Thirty a year of these carry two batteries in a driverless tugger. Heights are from the tops of three crosswise 28 mm pipes beneath it, at 0, 135 and 219 mm rearward of the first. The batteries, each 350 mm wide, 166 long, 175 high and 21 kg, stand with middles at 147 and 327 mm and are lifted out by hand. Upright plates 372 mm apart flank the part and take three M6 screws a side in upright slots 9.6 mm long, 36 mm up, at 7, 177 and 357 mm. Clips on the first pipe, 35 mm either side of the middle, take M6 screws 24 mm before and behind its axis. Hold-down rods, M6, rise on the centre line at 40 and 237 mm. On each side a brake lever and leads rise from below, 65 to 133 mm from the middle and 12 to 54 mm back; the leads then run forward. Room extends from −120 to 415.5 mm.

An open tray folded from one sheet of 1.5 mm DC01 needs no welding and no tooling. It runs from −113 to 413 mm, and is 372 mm wide to meet the flanking plates.

The rear battery stands behind the last pipe. Its ends come within 9.5 mm of the side walls, so these take its 206 N, about 103 N each, to the screws. The side walls are 166 mm high. The rear wall needs only 86 mm, and the front one 14 mm, so that the leads pass over it.

Notches 120 mm long and 35 mm deep free the fingers at each battery's ends. The wall holes are slots 9.6 mm long. They lie lengthwise, across the plates' upright ones, and together the two take up the position of the plates.

Two hatches, 94 × 65 mm, pass levers and leads. The rods screw into clinch nuts, since 1.5 mm is too thin for a thread. Openings under the batteries and windows in the walls save mass, and a wide drain in the front bay lets water out.

The part in CadQuery (millimetres):

```python
"""Battery box. The brief's datum, the top of the first pipe, lies at y = 358 and z = 154; +y is rearward and +z up."""

import cadquery as cq

PIPE_D = 28
PIPE_R = PIPE_D / 2
LOW_Z = 140
STUB_YS = (358, 493, 577)
SADDLE_HOLE = 24
THIN = 1.5
CLINCH_D = {4: 5.4, 6: 8.7}
CLEAR = {3: 3.4, 4: 4.5, 5: 5.5, 6: 6.6, 8: 9, 10: 11}
WALL_X = 186
WALL_SLOT = 3
BASE_Z = LOW_Z + PIPE_R
BOX_YS, BOX_TOP_Z, BOX_END_Z, BOX_LIP_Z = (245, 771), 320, 240, 168
BOX_FLOOR_Z = BASE_Z + THIN
BOX_SCREW_YS, BOX_SCREW_Z, BOX_SADDLE_X = (365, 535, 715), 190, 35
BOX_VENTS, BOX_VENT_W, BOX_VENT_PITCH = ((535, 50), (680, 130)), 85, 110   # y and length
BOX_DRAIN, BOX_HATCH_XS, BOX_HATCH_YS = (320, 48, 284), (56, 150), (350, 415)   # the levers and the motors' leads pass the hatches
BOX_WINDOW = (130, 50)                        # in the walls, between their screws and behind the flanking plates
BOX_GRIP_L, BOX_GRIP_Z = 120, 285             # notches for the fingers at the batteries' grips
BATTERY_YS = (505, 685)
TIE_YS = (398, sum(BATTERY_YS) / 2)
SIDES = (1, -1)


def holes(d, spots):
    """Cutters of diameter d for round holes in the floor."""
    return cq.Workplane("XY", origin=(0, 0, BASE_Z)).pushPoints(spots).circle(d / 2).extrude(THIN)


def rounded(w, h, radius):
    """A rectangle with round corners."""
    return cq.Sketch().rect(w, h).vertices().fillet(radius)


def floor_pad(w, h, radius, spots):
    """Rectangles with round corners, extruded through the floor."""
    return (
        cq.Workplane("XY", origin=(0, 0, BASE_Z))
        .pushPoints(spots)
        .placeSketch(rounded(w, h, radius))
        .extrude(THIN)
    )


def wall_pad(w, h, radius, spots):
    """Rectangles with round corners, extruded through both walls."""
    return (
        cq.Workplane("YZ", origin=(-WALL_X, 0, 0))
        .pushPoints(spots)
        .placeSketch(rounded(w, h, radius))
        .extrude(2 * WALL_X)
    )


def folded(plane, start, end, z0, z1):
    """A sheet with a flat floor and a wall up to each of two points, bent square, inner radius THIN."""
    (u0, top0), (u1, top1) = start, end
    bend = 2 * THIN
    return (
        cq.Workplane(plane)
        .workplane(offset=z0)
        .moveTo(u0, top0)
        .lineTo(u0, BASE_Z + bend)
        .tangentArcPoint((u0 + bend, BASE_Z), relative=False)
        .lineTo(u1 - bend, BASE_Z)
        .tangentArcPoint((u1, BASE_Z + bend), relative=False)
        .lineTo(u1, top1)
        .lineTo(u1 - THIN, top1)
        .lineTo(u1 - THIN, BASE_Z + bend)
        .tangentArcPoint((u1 - bend, BOX_FLOOR_Z), relative=False)
        .lineTo(u0 + bend, BOX_FLOOR_Z)
        .tangentArcPoint((u0 + THIN, BASE_Z + bend), relative=False)
        .lineTo(u0 + THIN, top0)
        .close()
        .extrude(z1 - z0)
    )


BOX_FEET = [(s * BOX_SADDLE_X, STUB_YS[0] + u * SADDLE_HOLE) for s in SIDES for u in (-1, 1)]

(y0, y1), x, inset = BOX_YS, WALL_X, 2 * THIN
(hatch_w, hatch_x), (hatch_l, hatch_y) = ((b - a, (a + b) / 2) for a, b in (BOX_HATCH_XS, BOX_HATCH_YS))

box = folded("XZ", (-x, BOX_TOP_Z), (x, BOX_TOP_Z), inset - y1, -y0 - inset)
box = box.union(folded("YZ", (y0, BOX_LIP_Z), (y1, BOX_END_Z), inset - x, x - inset))

box = box.cut(wall_pad(BOX_GRIP_L, 2 * (BOX_TOP_Z - BOX_GRIP_Z), 15, [(y, BOX_TOP_Z) for y in BATTERY_YS]))
box = box.cut(
    cq.Workplane("YZ", origin=(-x, 0, 0))
    .pushPoints([(y, BOX_SCREW_Z) for y in BOX_SCREW_YS])
    .slot2D(CLEAR[6] + WALL_SLOT, CLEAR[6])
    .extrude(2 * x)
)
box = box.cut(wall_pad(*BOX_WINDOW, 15, [((a + b) / 2, BOX_SCREW_Z) for a, b in zip(BOX_SCREW_YS, BOX_SCREW_YS[1:])]))

box = box.cut(holes(CLEAR[6], BOX_FEET))
box = box.cut(holes(CLINCH_D[6], [(0, y) for y in TIE_YS]))
box = box.cut(floor_pad(hatch_w, hatch_l, 8, [(s * hatch_x, hatch_y) for s in SIDES]))
box = box.cut(floor_pad(*BOX_DRAIN[:2], 15, [(0, BOX_DRAIN[2])]))
for y, length in BOX_VENTS:
    box = box.cut(floor_pad(BOX_VENT_W, length, 15, [(k * BOX_VENT_PITCH, y) for k in (-1, 0, 1)]))

result = box
```
